The trolley's rear leg folds up behind the body and swings down to horizontal in use. This part is its main beam. It carries the golf bag, and a sliding extension with the castor comes out of its far end.

All distances are from the hinge axis. The hinge is a 12 mm sleeve between two plates 40 mm apart, with a 2.4 mm washer on each side of the beam. An 8 mm locking pin crosses at 40 mm. Two foot bars for the bag join the side that is on top in use, at 88 and 262 mm. The extension is a 28 mm round tube. Pushed in, it ends against the hinge sleeve; drawn out, it moves 300 mm. A sprung plunger in a 16 mm round housing holds it from the side, at 400 mm.

On a steep climb the castor pushes up with 160 N at 837 mm, while the bag presses down with about 90 N on each foot bar. Used outdoors; 3,000 a year.

A round tube guides the extension and forms the beam in one piece, so I saw it from 35 × 3.2 mm stock. Its 28.6 mm bore leaves 0.6 mm for the 28 mm extension, and 35 mm plus two washers fills the 40 mm between the plates. Aluminium 6061-T6 is light, doesn't rust and can be welded to the foot bars.

The largest moment is at the inner foot bar: 160 N × 0.749 m − 90 N × 0.174 m = 104 N·m. Over 2,330 mm³ that is 45 MPa, well within what the metal keeps beside a weld.

The locking pin sees 102 N·m / 40 mm = 2.6 kN, which presses on the two walls with 50 MPa.

The tube is 445 mm long and ends 425 mm from the hinge. Drawn out, the extension still has 119 mm inside it. The cross holes and the 16 mm seat for the plunger's housing are drilled in one jig, then the tube is powder coated after welding, with the cross holes plugged: a coat of 0.07 mm would narrow the 12.1 mm hinge hole to 11.96 mm, too tight for the 12 mm sleeve.

The part in FreeCAD (millimetres):

```python
"""Tail tube, upright as when folded. The hinge axis runs along x at z = TAIL_Z, not through the origin; the -y side is on top in use."""

import FreeCAD as App
import Part
from FreeCAD import Vector

TAIL_D = 35
TAIL_WALL = 3.2
TAIL_Z = 115
TAIL_ENDS = (95, 540)
TAIL_LOCK = 40
SLEEVE_D = 12
PLUNGER_Z = 515
PLUNGER_BOSS_D = 16
CLEAR = 1  # the cutters start this far outside the tube
X = Vector(1, 0, 0)


def drill(shape, holes):
    """Holes (mouth, direction, diameter, depth)."""
    return shape.cut([Part.makeCylinder(d / 2, depth, mouth, along) for mouth, along, d, depth in holes])


def through(centre, along, d, span):
    return centre - along * (span / 2), along, d, span


def round_tube(d, wall, z0, z1, holes):
    base = Vector(0, 0, z0)
    outer = Part.makeCylinder(d / 2, z1 - z0, base)
    inner = Part.makeCylinder(d / 2 - wall, z1 - z0, base)
    return drill(outer.cut(inner), holes)


TAIL_HOLES = [through(Vector(0, 0, z), X, d, TAIL_D + 2 * CLEAR) for z, d in ((TAIL_Z, SLEEVE_D + 0.1), (TAIL_Z + TAIL_LOCK, 8.2))] + [(Vector(TAIL_D / 2 + CLEAR, 0, PLUNGER_Z), -X, PLUNGER_BOSS_D, 7 + CLEAR)]

result = round_tube(TAIL_D, TAIL_WALL, *TAIL_ENDS, TAIL_HOLES)
Part.show(result)
```
